Two toothed belts carry boxes across a vehicle. We need the shaft that turns them round at the end without a motor.

From the lane's centre: the belts run at ±124 mm, on pulleys with a 15 mm bore and a 5 mm keyway, for keys 5 x 5 x 20. The lane's side plates have their inner faces at ±181 mm, with a 26 mm hole opposite each end of the shaft. Inside each sits a self-aligning ball bearing, 12 x 32 x 14, free to slide in its housing up to the plate. The shaft should have about 1 mm of end play in all.

Belt pull and box weight together put up to 470 N on each pulley. Speed is 83 rpm, either way round, for a full shift. Dry and indoors, with cardboard dust. We build 180 a year.

The bearings locate this shaft, so its length comes first. At 361 mm it leaves 0.5 mm to each side plate. Shoulders 166.5 mm from the middle set each 14 mm bearing flush with the shaft's end, so no rings or nuts are needed.

Each pulley's 470 N acts 49.5 mm from its bearing, which makes 23 N·m all the way between the pulleys. At a keyway the 15 mm section has about 257 mm³ left, so the stress is 90 MPa. C45 carries that in continuous rotation. The ends tilt by about 0.4°, which the self-aligning bearings accept.

I start from bright bar, turn the 12.01 mm journals for a light press fit, mill two closed keyways at ±124 mm and grind. The middle is 14.96 mm, so the pulleys slide on by hand over the smaller journals. Zinc plating keeps rust off the middle. The journals are capped in the bath: 8 µm of zinc would bring them to 12.026 mm, too tight for the bearings.

CAD program (CadQuery, mm):

```python
"""Idler shaft."""

import cadquery as cq

FIT = 0.04
LEAD_IN = 0.5
JOURNAL_PRESS = 0.01
SHAFT_D = 15
BELT_X = 124
KEY = (5, 20, 3, 2.3)  # DIN 6885 A: width, length, depth in shaft, in hub
CHEEK_X = 181
LANE_BEARING, END_FLOAT = (12, 32, 14, 17.5), 1  # ISO 15 size 2201, self-aligning, and a shaft's play between the cheeks


def key_seat(d, z, key):
    """A closed keyway on the +X side of a shaft along Z."""
    return (
        cq.Workplane("YZ", origin=(d / 2, 0, z))
        .slot2D(key[1], key[0], 90)
        .extrude(-key[2])
    )


SHAFT_END = CHEEK_X - END_FLOAT / 2
JOURNAL_X = SHAFT_END - LANE_BEARING[2]
pulleys = (-BELT_X, BELT_X)

d, journal = SHAFT_D - FIT, LANE_BEARING[0] + JOURNAL_PRESS
p = (
    cq.Workplane("XY")
    .cylinder(2 * SHAFT_END, journal / 2)
    .edges("%CIRCLE")
    .chamfer(LEAD_IN)
    .union(cq.Workplane("XY").cylinder(2 * JOURNAL_X, d / 2))
)
for z in pulleys:
    p = p.cut(key_seat(SHAFT_D, z, KEY))

result = p
```
